This plate carries the drive of a small four-wheel classroom robot. Positions are (x, y) in mm from the car's middle, with the nose toward -y.

- Wheels: 67 diameter, inner faces at x = ±51.5, axles at y = ±44. They turn past the plate's edges.
- Six M3 posts to the deck above: (±52, ±88) and (±54.5, 0).
- Four motor mounts, feet 5 x 19.05 with the length along y, at (±26.6, ±64.6). Each has M3 threads 4 either side of its middle, and tenons 5 x 2.2, 2.6 deep, at 8.4 either side. Wheel direction within half a degree.
- Driver board: M3 posts on a 37 square about the middle.
- Three line sensors: M3 screws at x = 0 and ±16, y = -102. They look down from y = -120 forward.
- A radio 16 wide, tied down at y = 86.
- Each wheel pushes up with 7 N, 38 outboard of its mount.
- Dry classroom; 1,000 a year.

A flat plate with many holes, at 1,000 a year, suits laser-cut 3 mm plywood: no tool, and every hole is placed in one cut.

The tyres draw the outline. Between them the plate is 100 mm wide, which leaves 1.5 mm to each wheel. The bays are 167 mm long around tyres that span 155 mm. The middle posts lie outside that waist, so each gets a tab 11 mm wide in the 21 mm between two tyres. The ends are arched and stop at y = -114.5, clear of the sensors' view.

Each mount's tenons drop into slots with 0.15 mm of play across. Over the foot's 19.05 mm that is 0.45 degrees, so the slots set the wheel's direction and the screws only clamp.

A wheel's 7 N at 38 mm gives 266 N mm. The slots and screw holes leave 8 mm of wood in the foot's 19 mm (12 mm³), so that is at most 22 MPa, along x. Three-ply of 3 mm bears this along its face grain (birch about 60 MPa) but not across it (about 10 MPa), so the plate must be cut with its face grain across the car, along x.

Two slots beside the radio take its cable tie. Four 5 mm holes in the nose and two M3 holes behind them stay free.

The model, in CadQuery:

```python
"""Lower deck."""

import math

import cadquery as cq

ply = 3
m3_clear = 3.4
m3_board_hole = 3.2
deck_length = 229
deck_width = 100
nose_r = 75
wheel_bay = 167
corner_r = 1.5
tab_span = 137
tab_width = 11
nose_hole_d = 5
nose_hole_pitch = 8
nose_hole_count = 7
nose_hole_y = -102
corner_post = (52, 88)
middle_post_x = 54.5
spare_holes_lower = [(-9, -62.5), (9, -62.5)]
wheelbase = 88
motor_x = 38.5
gearbox_width = 18.8
gearbox_bolt_y = -20.6
mount_thickness = 5
mount_width = 19.05
mount_seat = 14.6  # between the tenons
tenon_play = (0.15, 0.3)  # across and along the mount; the wheel's toe stays within half a degree
mount_screw_pitch = 8
driver_hole_pitch = 37
line_pitch = 16
radio_y = 86
radio_board = (16, 37, 1.2)
tie_slot = (3, 3.5)
mount_x = gearbox_width / 2 + mount_thickness / 2
sides = (-1, 1)
wheels = {"front right": (-1, -1), "front left": (1, -1), "rear right": (-1, 1), "rear left": (1, 1)}
post_spots = [(s * x, y) for s in sides
              for x, y in ((corner_post[0], -corner_post[1]), (middle_post_x, 0), corner_post)]
mount_spots = [(sx * (motor_x - mount_x), sy * (wheelbase / 2 - gearbox_bolt_y)) for sx, sy in wheels.values()]
mount_screw_spots = [(x, y + s * mount_screw_pitch / 2) for x, y in mount_spots for s in sides]
tenon_length = (mount_width - mount_seat) / 2
tenon_ys = [s * (mount_seat + tenon_length) / 2 for s in sides]
driver_spots = [(sx * driver_hole_pitch / 2, sy * driver_hole_pitch / 2) for sx in sides for sy in sides]
line_spots = [(k * line_pitch, nose_hole_y) for k in (-1, 0, 1)]


def deck_plate():
    """The deck's outline: arched ends, a waist between the wheels, and a tab for each middle post."""
    waist_x, bay_y, end_y = deck_width / 2, wheel_bay / 2, deck_length / 2
    nose_x = math.sqrt(nose_r**2 - (bay_y - (end_y - nose_r)) ** 2)
    tabs = cq.Workplane("XY").slot2D(tab_span, tab_width).extrude(ply)
    return (
        cq.Workplane("XY")
        .moveTo(waist_x, -bay_y)
        .lineTo(waist_x, bay_y)
        .lineTo(nose_x, bay_y)
        .threePointArc((0, end_y), (-nose_x, bay_y))
        .lineTo(-waist_x, bay_y)
        .lineTo(-waist_x, -bay_y)
        .lineTo(-nose_x, -bay_y)
        .threePointArc((0, -end_y), (nose_x, -bay_y))
        .close()
        .extrude(ply)
        .edges("|Z")
        .filter(lambda e: abs(e.Center().x) > waist_x + 1)
        .fillet(corner_r)
        .union(tabs)
    )


def nose_holes():
    return [((k - (nose_hole_count - 1) / 2) * nose_hole_pitch, nose_hole_y) for k in range(nose_hole_count)]


deck = (
    deck_plate()
    .faces(">Z")
    .workplane(origin=(0, 0, 0))
    .pushPoints(post_spots)
    .hole(m3_clear)
    .pushPoints([spot for spot in nose_holes() if spot not in line_spots])
    .hole(nose_hole_d)
    .pushPoints(spare_holes_lower)
    .hole(m3_clear)
    .pushPoints(line_spots + driver_spots)
    .hole(m3_clear)
    .pushPoints(mount_screw_spots)
    .hole(m3_board_hole)
    .pushPoints([(x, y + along) for x, y in mount_spots for along in tenon_ys])  # for the mounts' tenons
    .rect(mount_thickness + tenon_play[0], tenon_length + tenon_play[1])
    .cutBlind(-ply)
    .pushPoints([(s * (radio_board[0] + tie_slot[0]) / 2, radio_y) for s in sides])  # for the radio's tie
    .rect(*tie_slot)
    .cutBlind(-ply)
)

result = deck
```
